Something must bar two stacks of microplates, one above the other, from sliding out of a freezer rack, and lift out by gloved hand. Heights are in mm from the rack's underside.
- It hangs in a 5 mm hole in the top sheet (upper face at 300) and a 5 mm hole in a shelf (149 to 150), both 4.5 behind the open front.
- The top has a second 5 mm hole, 20 to the side.
- The floor's upper face is at 0.6 and has no hole under these. The lowest plate's body reaches about 18.
- Another rack stands right against the open front, so nothing may turn out over the edge.
- The freezer shelf above is at 316.
- A 20 N outward push on the lowest plate must leave no lasting bend.
- Lifting force 6 N at most, with frost.
- −80 °C, meltwater, washing; 5,000 a year.

A plain wire that hangs by its own weight has no catch to freeze. The tip ends at a height of 5 mm, clear of the floor but well below the top of the lowest plate. Pushed there, the wire bends from the shelf hole: 20 × 144 / 6.28 mm³ = 458 MPa at 4 mm diameter. That calls for cold-drawn 304 with a yield of 690 MPa or more. A 3 mm wire would pass 1,000 MPa.

The wire former makes two bends, with an inside radius of one diameter. The head lands on the top sheet and stands 6 mm proud, which leaves 10 mm under the freezer shelf. Its short leg drops into the second hole, so the head can't swing out over the edge. That leg keeps 5 mm of straight after the bend, where it is cut off.

Both ends are chamfered 1 mm to find their holes. The rod weighs 32 g, so nearly all of the 6 N is left for frost.

The part in FreeCAD (millimetres):

```python
"""Rod. The long leg hangs down the z axis; the short one keeps the hook from turning.

z = 0 is the wire's axis across the hook, 304.06 above the rack's underside.
"""

from math import sin, sqrt, tan

import FreeCAD as App
import Part
from FreeCAD import Vector

HEIGHT = 300
ROD_D, ROD_HOLE, ROD_CHAMFER = 4, 5, 1
ROD_BEND = 1.5 * ROD_D  # drawn wire needs an inside radius of one diameter
ROD_TIP_Z = 5
HOOK_SPAN, HOOK_LEG = 20, 5  # the short leg is cut off after bending
ROD_SINK = sqrt((ROD_BEND - ROD_D / 2) ** 2 - (ROD_BEND - ROD_HOLE / 2) ** 2)  # the bends seat on the holes' rims
HOOK_Z = HEIGHT + ROD_BEND - ROD_SINK
ROD_LENGTH = HOOK_Z - ROD_TIP_Z


def bent_wire(d, radius, end_chamfer, *corners):
    edges = []
    start = corners[0]
    for before, corner, after in zip(corners, corners[1:], corners[2:]):
        u = (before - corner).normalize()
        v = (after - corner).normalize()
        half = u.getAngle(v) / 2
        bend_start = corner + u * (radius / tan(half))
        bend_mid = corner + (u + v).normalize() * (radius / sin(half) - radius)
        bend_end = corner + v * (radius / tan(half))
        edges.append(Part.makeLine(start, bend_start))
        edges.append(Part.Arc(bend_start, bend_mid, bend_end).toShape())
        start = bend_end
    edges.append(Part.makeLine(start, corners[-1]))
    path = Part.Wire(edges)

    profile = Part.Wire(Part.makeCircle(d / 2, corners[0], corners[1] - corners[0]))
    wire = path.makePipeShell([profile], True, False)
    ends = [e for f in wire.Faces if isinstance(f.Surface, Part.Plane) for e in f.Edges]
    return wire.makeChamfer(end_chamfer, ends)


result = bent_wire(ROD_D, ROD_BEND, ROD_CHAMFER,
                   Vector(0, 0, -ROD_LENGTH), Vector(0, 0, 0),
                   Vector(0, HOOK_SPAN, 0), Vector(0, HOOK_SPAN, -ROD_BEND - HOOK_LEG))
Part.show(result)
```
